An air cylinder raises and lowers a test head of up to 10 kg that runs on its own rail. This part links the piston rod to the head and must not force the two into line. Heights count from the head's top face.

- Above: the rod's end face, 16 mm in diameter, is at height 48 with the head up. It has an M8 thread, 16 mm deep.
- Below: a coupler block, 17 mm high, is screwed to the top face. It has a recess 24 mm in diameter and 6.3 mm high, open downwards, and a 14 mm hole on through its top.
- Pull up to 528 N, push up to 628 N, over 60 mm of travel at every test.
- Rod and rail may be out of line by up to 1 mm.
- A fitter must be able to tighten it with the coupler in place.
- Test oil drips on it. Yearly need: 20.

The coupler's recess suggests a headed stud that floats. The head is 22 mm in diameter and 6 mm high, which leaves 1 mm of side play all round and 0.3 mm of height. The 12 mm neck has the same 1 mm in its hole.

The neck ends at height 48 in a shoulder that seats on the rod's end, so a push bypasses the thread. Beyond it come a 6 mm relief, 2.5 mm long, and 11 mm of M8 thread. All of it fits the 16 mm hole. The relief is the weakest section: 528 / 28.3 = 19 MPa.

A 4.2 mm cross hole at height 28 takes a tommy bar, 9 mm clear of the coupler's top.

Stainless 303 turns cleanly and needs no coating, which the sliding head would wear off. The stud is turned and threaded from bar, then faced at the head in a second chucking.

The model, in CadQuery:

```python
"""Lift stud."""

import cadquery as cq

FRAME_H = 245
COLUMN_H = 300
LIFT_OUT = 7
STUD_HEAD = 22
STUD_HEAD_T = 6
STUD_NECK = 12
STUD_THREAD = 11
STUD_L, STUD_RELIEF, STUD_TIP = COLUMN_H - FRAME_H - LIFT_OUT, 2.5, 0.8

stud = (
    cq.Workplane("XY")
    .circle(STUD_HEAD / 2)
    .extrude(STUD_HEAD_T)
    .faces(">Z")
    .workplane()
    .circle(STUD_NECK / 2)
    .extrude(STUD_L - STUD_HEAD_T)
    .faces(">Z")
    .workplane()
    .circle(3)
    .extrude(STUD_RELIEF)
    .faces(">Z")
    .workplane()
    .circle(8 / 2)
    .extrude(STUD_THREAD)
    .faces(">Z")
    .edges()
    .chamfer(STUD_TIP)
)

# for a tommy bar
bar_hole = (
    cq.Workplane("XZ", origin=(0, 0, 28))
    .circle(4.2 / 2)
    .extrude(STUD_NECK / 2, both=True)
)

result = stud.cut(bar_hole)
```
